Wanted: an intermediate gear, wheel and pinion in one, for a small greased valve drive, 3,000 a year.

It turns on a fixed hardened pin of 3 mm. Heights are from the housing's underside: the pin's boss ends at 9.0 and a plate closes the space at 18.7. The pinion drives a gear of 75 teeth, module 0.6, shift −0.25, 27 mm away, from 9.5 to 14. The wheel is driven by a pinion of 15 teeth, shift +0.25, 19.8 mm away, from 13 to 18.

Two things must be cleared. The big gear has a 16 mm collar above 14. On the driving pinion's axis there is also a wheel of 27.9 mm diameter, from 9.5 to 13.

The big gear delivers up to 2.3 N m at 61 rpm.

The centre distances settle the teeth: 27 mm at module 0.6 makes 90 together, so the pinion has 15, and 19.8 mm makes 66, so the wheel has 51. Fifteen teeth would be undercut by a standard tool, so the pinion is shifted +0.25 and the wheel −0.25.

The pinion runs low and the wheel high. The wheel's 31.5 mm diameter passes the collar by 3.2, and the pinion's 10.5 clears the neighbouring wheel by 0.6.

Wheel and pinion touch, with no gap for a hob to run out. Pressing and sintering forms both in one stroke, and the steel is then hardened and soaked in oil. The pinion is 5 wide and the wheel 3.5. The big gear's teeth carry 2,300 / 22.5 = 102 N; with a form factor of 0.3 that is 102 / (4.5 × 0.6 × 0.3) = 126 MPa at the pinion's root.

A 6 mm thrust boss at each end keeps the teeth off boss and plate, with 0.2 of end play. The bore is 3.04.

CAD program (CadQuery, mm):

```python
"""Third gear, drawn upside down: z = 0 is the wheel's end, which lies 18.5 above the housing's underside, and +Z points down to the pinion."""

from math import acos, cos, degrees, pi, radians, sin, tan
import cadquery as cq

MODULE, SHIFT, BACKLASH = 0.6, 0.25, 0.05
PINION_Z = 15
THIRD_Z = 51
PINION_W = 5
WHEEL_W = 3.5
THRUST_D = 6
THRUST_H = 0.5
CLUSTER_H = PINION_W + WHEEL_W + 2 * THRUST_H
CLUSTER_BORE = 3.04


def polar(r, angle):
    return r * cos(radians(angle)), r * sin(radians(angle))


def tip_d(teeth, shift):
    return MODULE * (teeth + 2 + 2 * shift)


def gear(teeth, shift, width, z):
    """Involute teeth of 20 degrees, one on +X."""
    alpha, tip = radians(20), tip_d(teeth, shift) / 2
    root, base = tip - 2.25 * MODULE, MODULE * teeth / 2 * cos(alpha)

    def half(r):
        roll = acos(min(base / r, 1))
        return degrees((pi / 2 + 2 * shift * tan(alpha) - BACKLASH / MODULE) / teeth + tan(alpha) - alpha - tan(roll) + roll)

    radii = [root + (tip - root) * k / 4 for k in range(5)]
    outline = cq.Workplane("XY", origin=(0, 0, z)).moveTo(*polar(root, -half(root)))
    for at in (360 * k / teeth for k in range(teeth)):
        outline = (
            outline
            .spline([polar(r, at - half(r)) for r in radii[1:]], includeCurrent=True)
            .threePointArc(polar(tip, at), polar(tip, at + half(tip)))
            .spline([polar(r, at + half(r)) for r in radii[-2::-1]], includeCurrent=True)
            .threePointArc(polar(root, at + 180 / teeth), polar(root, at + 360 / teeth - half(root)))
        )
    return outline.close().extrude(width)


teeth = THIRD_Z
bore = CLUSTER_BORE

# Core with a thrust boss at each end, its face flat and its side coned
core = (
    cq.Workplane("XZ")
    .polyline([
        (0, 0),
        (THRUST_D / 2 - 0.1, 0),
        (THRUST_D / 2, THRUST_H),
        (THRUST_D / 2, CLUSTER_H - THRUST_H),
        (THRUST_D / 2 - 0.1, CLUSTER_H),
        (0, CLUSTER_H),
    ])
    .close()
    .revolve(360, (0, 0, 0), (0, 1, 0))
)

cluster = (
    core
    .union(gear(teeth, -SHIFT, WHEEL_W, THRUST_H))
    .union(gear(PINION_Z, SHIFT, PINION_W, THRUST_H + WHEEL_W))
    .faces(">Z")
    .workplane(origin=(0, 0, CLUSTER_H))
    .hole(bore)
)

result = cluster
```
